Links a toy robot's left shoulder to its rigid forearm. Datum: the shoulder's axis; x runs down the arm, y back, z outward and up. Angles run from +x toward +z.
- Turns on a crank's 10.2 mm sleeve. A 10 × 1.5 O-ring must hold it wherever a hand sets it.
- The shoulder is a hollow ball of 12 mm radius, with a slot 7.24 mm wide from −40° to 154°. The arm moves 54° in it, and its ends must catch a push beyond that.
- The crank's dog, beside the hub, fills radius 8.0 to 9.35 from 134° to 320°. It turns with the sleeve, must throw the arm up by 20°, and ends the 34° through which a hand can set it.
- The forearm takes a tongue 7 mm thick and 8 mm wide, ending at x = 30.5, with a 2.3 mm screw from behind at x = 27.5.
- The upper edge passes a notch 5.8 mm wide in the shoulder's armour.
- Arm with load: 30 g. A child may push the fist with 23 N, 50 mm ahead of the elbow.
- Yearly need: 100,000.

This arm is a bearing and a lever at once, so it is moulded in acetal, which slides well and is tough. It is flat and 7 mm thick, parted in its middle plane. Pockets on both sides leave a 3 mm web, because a solid 7 mm would sink and cool slowly.

The hub is 13.6 mm in radius from −40° to 100°. This part stands in the ball's slot, and its two edges meet the dog. The dog lifts the arm by the edge at −40°, and stops a hand's setting at the edge at 100°. The slot's ends lie 0.3° beyond the arm's travel and catch a hard push. Elsewhere the hub shrinks to 7.8 mm and turns inside the dog.

The bore is 10.4 mm, with a 12.7 mm seat 2 mm deep for the O-ring, squeezed by a sixth. It has to hold 30 g × 27.5 mm, or 8 N·mm, which is 1.6 N of friction at the sleeve. That needs a test.

The upper edge is thinned to 5.2 mm for the armour's notch. The tongue has a 1.84 mm pilot hole for the forearm's screw.

CAD program (FreeCAD, mm):

```python
"""Upper arm left. Its hub turns on the crank's sleeve, braked by an O-ring."""

import math
import FreeCAD as App
import Part
from FreeCAD import Vector

lean = math.tan(math.radians(0.55))  # of the outline and the pilot hole; the pockets and the bore do not lean
pilot_d = 1.8
sleeve_d = 10.2
o_ring_seat_d = 12.7
o_ring_seat_y = -1.5
upper_arm, arm_t, arm_web, arm_rib_t = 27.5, 7, 3, 5.2
arm_hub_r, arm_hub_arc = (7.8, 13.6), (-40, 100)  # the wide part of the hub stands in the ball's slot, and its two edges meet the dog
arm_tongue = [(17, -7.5), (25, -4), (30.5, -4), (30.5, 4), (26, 4), (19.6, 11.4)]  # in the forearm
arm_rib_root = 68  # degrees round the hub
arm_pockets = [[(9.6, 10, 0.5), (13.4, 3, 0.5), (16.8, 9.4, 0.5)], [(11.8, -6.8, 0.5), (16.6, -5.9, 2), (24, -2, 0.5), (24, 2.6, 0.5), (19, 8.4, 0.5), (15.2, 1, 2)]]
Y = Vector(0, 1, 0)


def polar(r, angle):
    return Vector(r * math.cos(math.radians(angle)), 0, r * math.sin(math.radians(angle)))


def arc(r, first, last):
    return [polar(r, angle) for angle in (first, (first + last) / 2, last)]


def rounded(corners):
    """The outline with an arc at each corner (x, z, radius)."""
    points = [Vector(x, 0, z) for x, z, r in corners]
    arcs = []
    for k, p in enumerate(points):
        r = corners[k][2]
        back = (points[k - 1] - p).normalize()
        on = (points[(k + 1) % len(points)] - p).normalize()
        half = back.getAngle(on) / 2
        middle = (back + on).normalize() * (r / math.sin(half) - r)
        arcs.append([p + back * (r / math.tan(half)), p + middle, p + on * (r / math.tan(half))])
    return arcs


def inset(corners, by):
    """The outline moved inward."""
    points = [p for c in corners for p in (c if isinstance(c, list) else [c])]
    moved = []
    for k, p in enumerate(points):
        into = (p - points[k - 1]).normalize()
        out = (points[(k + 1) % len(points)] - p).normalize()
        moved.append(p + Vector(0, -1, 0).cross(into + out) * (by / (1 + into.dot(out))))
    moved.reverse()
    return [[moved.pop() for _ in c] if isinstance(c, list) else moved.pop() for c in corners]


def sketch(corners):
    """The wire through an outline of corners and arcs. A list among the corners is an arc through its points."""
    edges = []
    for before, c in zip(corners[-1:] + corners[:-1], corners):
        last = before[-1] if isinstance(before, list) else before
        first = c[0] if isinstance(c, list) else c
        edges.append(Part.LineSegment(last, first).toShape())
        if isinstance(c, list):
            edges.append(Part.Arc(*c).toShape())
    return Part.Wire(edges)


arm_line = [polar(arm_hub_r[1], arm_hub_arc[0]), *[Vector(x, 0, z) for x, z in arm_tongue], arc(arm_hub_r[1], arm_rib_root, arm_hub_arc[1]), arc(arm_hub_r[0], arm_hub_arc[1], arm_hub_arc[0] + 360)]
forearm_skin_r = 14.3  # where the upper arm enters it

# One half of the arm, from the middle plane out
tip = sketch(inset(arm_line, arm_t / 2 * lean)).translated(Y * (arm_t / 2))
half_arm = Part.makeLoft([sketch(arm_line), tip], True, True)

first, last = arm_hub_arc[0] + 13, arm_hub_arc[1] - 11
pockets = [rounded(p) for p in arm_pockets]
pockets.append([arc(arm_hub_r[1] - 2, first, last), arc(arm_hub_r[0], last, first)])
for pocket in pockets:
    face = Part.Face(sketch(pocket)).translated(Y * (arm_web / 2))
    half_arm = half_arm.cut(face.extrude(Y * (arm_t / 2)))

# The ribs are lower between the hub and the forearm
rib_top = Part.makeBox(16, arm_t / 2, 8, Vector(4, arm_rib_t / 2, 7))
rib_top = rib_top.cut(Part.makeCylinder(arm_hub_r[1] + 0.05, 2 * arm_t, Vector(0, -arm_t / 2, 0), Y))
rib_top = rib_top.cut(Part.makeCylinder(forearm_skin_r, 2 * arm_t, Vector(upper_arm, -arm_t / 2, 0), Y))
half_arm = half_arm.cut(rib_top)

arm = half_arm.fuse(half_arm.mirror(Vector(0, 0, 0), Y))

# Cored hole for the thread-forming screw
pilot_r = (pilot_d + 0.04) / 2
arm = arm.cut(Part.makeCone(pilot_r, pilot_r - arm_t * lean, arm_t, Vector(upper_arm, arm_t / 2, 0), -Y))

# Bore and O-ring seat
seat, bore = o_ring_seat_d / 2, sleeve_d / 2 + 0.1
bottom = Vector(0, -arm_t / 2, 0)
arm = arm.cut(Part.makeCylinder(bore, arm_t, bottom, Y))
arm = arm.cut(Part.makeCylinder(seat, o_ring_seat_y + arm_t / 2, bottom, Y))
arm = arm.cut(Part.makeCone(seat + 0.3, seat, 0.4, bottom, Y))

result = arm.removeSplitter()
Part.show(result)
```
